Design the skin for the rear end of a hospital robot's cabinet, 300 a year.

Datum: floor (z), middle of the width (x, doors at plus x), and y from the robot's middle.

- Body outline: 560 x 760 with corners of radius 100; this end is at y = 380.
- Side panel and door sill end at y = 284.5. Doors begin at x = 182.5, from z = 293 up.
- A band covers the top edge, from z = 1,160 at the end and about 1,190 near the side.
- Mounting rails lie 3.6 inside the end face.
- A scanner below looks out level at z = 207. The underside is at 220 by the side panel, and the view must open to 250 at the end.
- Ultrasonic heads, 20 in diameter: x = ±57 and ±94, z = 310.
- Camera hood: M3 clearance at x = ±42, z = 1,113, with a 70 x 30 opening between.
- Two 19 mm push buttons: x = ±60, z = 1,040.
- Beds knock it; it is wiped daily.

At almost a metre high and 300 a year, this skin is vacuum formed in ABS, 3.5 mm thick, then routed and painted. Rails bonded inside stiffen it, so the wall needn't do so alone.

It is drawn straight off the end. The corner's curve would become parallel to that pull at y = 280. I stop the shell at y = 286, where 3.4 degrees of draft remain, and 1.5 mm is left to the side panel.

The underside is part of the same forming. It rises from about 222 to 254 mm toward the end and so opens the scanner's view; its lower edge is rounded by 7 mm.

The router takes off the doors' corner at x = 179 from z = 289 up, which leaves 3.5 mm to the doors. It also cuts the top edge, 1,171 mm at the end and 1,199 at the side, where the band hides it. All holes pierce the flat face from one direction: 20.5 mm for the ultrasonic heads and 19.2 mm for the buttons.

The model, in CadQuery:

```python
"""Rear shell. Like the front, for it drives both ways"""

import math
import cadquery as cq

CLEAR = {3: 3.4, 4: 4.5, 6: 6.6, 8: 9}  # clearance holes, ISO 273
WIDTH, LENGTH, CORNER = 560, 760, 100
HALF_W, HALF_L = WIDTH / 2, LENGTH / 2
TANGENT_X, TANGENT_Y = HALF_W - CORNER, HALF_L - CORNER
SKIN, SKIN_EDGE = 3.5, 7
BELLY_Z, CHIN_Z = 220, 254  # underside at the sides and at the ends
SIDE_SEAM = 286
SEAM_X = 179
SILL_TOP = 289
SKIN_TOP_END = 1171
SKIN_TOP_CORNER = 1199
TRIM_R = 5  # inside corners that the router leaves
SONAR_X = 75.5
SONAR_PITCH = 37
SONAR_Z = 310
SONAR_HOLE = 20.5
HOOD_SCREW_X, HOOD_SCREW_Z, HOOD_OPENING = 42, 1113, (70, 30)
BUTTON_X = 60
BUTTON_Z = 1040
BUTTON_HOLE = 19.2
SIDES = (-1, 1)

BUTTON_HOLES = [(s * BUTTON_X, BUTTON_Z) for s in SIDES]
SONAR_HOLES = [(x + s * SONAR_PITCH / 2, SONAR_Z) for x in (-SONAR_X, SONAR_X) for s in SIDES]
HOOD_HOLES = [(s * HOOD_SCREW_X, HOOD_SCREW_Z) for s in SIDES]


def shell_body(sink=0):
    """The cabinet's +y end, with the chin that rises towards the end."""
    slope = (CHIN_Z - BELLY_Z) / CORNER
    rise = sink * math.hypot(1, slope)
    high = SKIN_TOP_CORNER + 40
    chin = (
        cq.Workplane("YZ")
        .polyline([
            (TANGENT_Y - 20, BELLY_Z - 20 * slope + rise),
            (HALF_L + 20, CHIN_Z + 20 * slope + rise),
            (HALF_L + 20, high),
            (TANGENT_Y - 20, high),
        ])
        .close()
        .extrude(WIDTH, both=True)
    )
    return (
        cq.Workplane("XY")
        .box(WIDTH - 2 * sink, LENGTH - 2 * sink, high, centered=(True, True, False))
        .edges("|Z")
        .fillet(CORNER - sink)
        .intersect(chin)
        .faces("<Z")
        .edges("not <Y")
        .fillet(SKIN_EDGE - sink)
    )


def shell_notch():
    """What the router takes off an end shell, seen from the end: the top edge under the band, and the doors' corner."""
    far, high = HALF_W + 20, SKIN_TOP_CORNER + 20
    return (
        cq.Workplane("XZ")
        .moveTo(SEAM_X, SKIN_TOP_END)
        .lineTo(-TANGENT_X - 15, SKIN_TOP_END)
        .tangentArcPoint((6 - HALF_W, SKIN_TOP_CORNER), relative=False)
        .lineTo(6 - HALF_W, high)
        .lineTo(far, high)
        .lineTo(far, SILL_TOP)
        .lineTo(SEAM_X + TRIM_R, SILL_TOP)
        .tangentArcPoint((SEAM_X, SILL_TOP + TRIM_R), relative=False)
        .close()
        .extrude(-LENGTH)
    )


end = (
    cq.Workplane("XY")
    .box(2 * WIDTH, LENGTH, SKIN_TOP_CORNER, centered=(True, False, False))
    .translate((0, SIDE_SEAM, 0))
)
wall = cq.Workplane("XZ", origin=(0, HALF_L, 0))
opening = cq.Sketch().rect(*HOOD_OPENING).vertices().fillet(TRIM_R)

result = (
    shell_body()
    .intersect(end)
    .cut(shell_body(SKIN))
    .cut(shell_notch())
    .cut(wall.pushPoints(SONAR_HOLES).circle(SONAR_HOLE / 2).extrude(SKIN))
    .cut(wall.pushPoints(HOOD_HOLES).circle(CLEAR[3] / 2).extrude(SKIN))
    .cut(cq.Workplane("XZ", origin=(0, HALF_L, HOOD_SCREW_Z)).placeSketch(opening).extrude(SKIN))
    .cut(wall.pushPoints(BUTTON_HOLES).circle(BUTTON_HOLE / 2).extrude(SKIN))
)
```
